- Strut that lets a hydraulic piston push a pump's swash cradle toward zero stroke. It only ever pushes; a light spring keeps it seated.
- Positions are (height above shaft axis, distance behind flange), in mm.
- Cradle end: 10 mm spherical socket, a half ball sunk in a flat face. Its centre moves from (49.4, 62.6) at full stroke to (48.5, 48.4) at zero. The rod leans 51° from the face's normal at full stroke and 27° at zero.
- Piston end: 10 mm spherical socket, centre at (70.3, 94.2) at full stroke. It slides along a bore sloping 22° to the shaft.
- Fitting: goes in through that 20 mm bore.
- Worst load: 314 mm² x 27 MPa = 8.5 kN, with the cradle on its zero stop.
- Runs in mineral oil. 1,500 are needed yearly.

One end of this rod swings on an arc and the other slides in a straight bore, so both ends are balls. They measure 9.94 mm, leaving an oil film in the 10 mm sockets. At full stroke the socket centres are √(20.9² + 31.6²) = 37.9 mm apart, which sets the length.

The shank is 5.5 mm thick. The load gives 8.5 kN / 23.8 mm² = 357 MPa, which hardened 42CrMo4 carries, and the rod is too short to buckle first. A thicker shank runs out of room: leaning 51° in a half-ball socket, one of 7 mm would strike the socket's rim.

Both halves are alike, so the rod cannot be fitted the wrong way round. The balls end in small flats. The sockets need not grip the balls, since the rod is never pulled.

It is turned, hardened and ground, because the balls rub under load at each correction of the stroke.

CAD program (CadQuery, mm):

```python
"""Control rod.

Drawn with its origin in the centre of the cradle end's ball and Z along the rod.
BOSS, CRADLE and the socket centres are in the pump's frame: Y is the height above the shaft axis, Z the distance behind the flange.
"""

import math
import cadquery as cq

FILM = 0.03  # oil film of a running fit
SLOPE = 22
BOSS = cq.Location((0, 81.5, 122), (1, 0, 0), -SLOPE)  # mouth of the control bore, z outward
SWASH = 17.5
PIVOT_Z = 58
SLIPPER_H = 10.5
CRADLE = cq.Location((0, 0, PIVOT_Z), (1, 0, 0), SWASH)
KNUCKLE_D, ROD_SOCKET = 10, (0, 48.5, -SLIPPER_H)
SERVO_TOP = 15
SERVO_SOCKET = 15


def on_ball(r, z):
    """The point at height z on the outline of a ball about the origin."""
    return math.sqrt(r * r - z * z), z


KNUCKLE_R = KNUCKLE_D / 2 - FILM
ROD_FOOT = cq.Vector((CRADLE * cq.Location(ROD_SOCKET)).toTuple()[0])
ROD_HEAD = cq.Vector((BOSS * cq.Location((0, 0, -SERVO_TOP - SERVO_SOCKET))).toTuple()[0])
ROD_L, ROD_R = (ROD_HEAD - ROD_FOOT).Length, 2.75

rod = (
    cq.Workplane("XZ")
    .moveTo(0, -4.8)
    .lineTo(*on_ball(KNUCKLE_R, -4.8))
    .threePointArc((KNUCKLE_R, 0), on_ball(KNUCKLE_R, 3.75))
    .lineTo(ROD_R, 4.2)
    .lineTo(ROD_R, ROD_L / 2)
    .lineTo(0, ROD_L / 2)
    .close()
    .revolve(360, (0, 0, 0), (0, 1, 0))
    .mirror("XY", (0, 0, ROD_L / 2), union=True)
)

result = rod
```
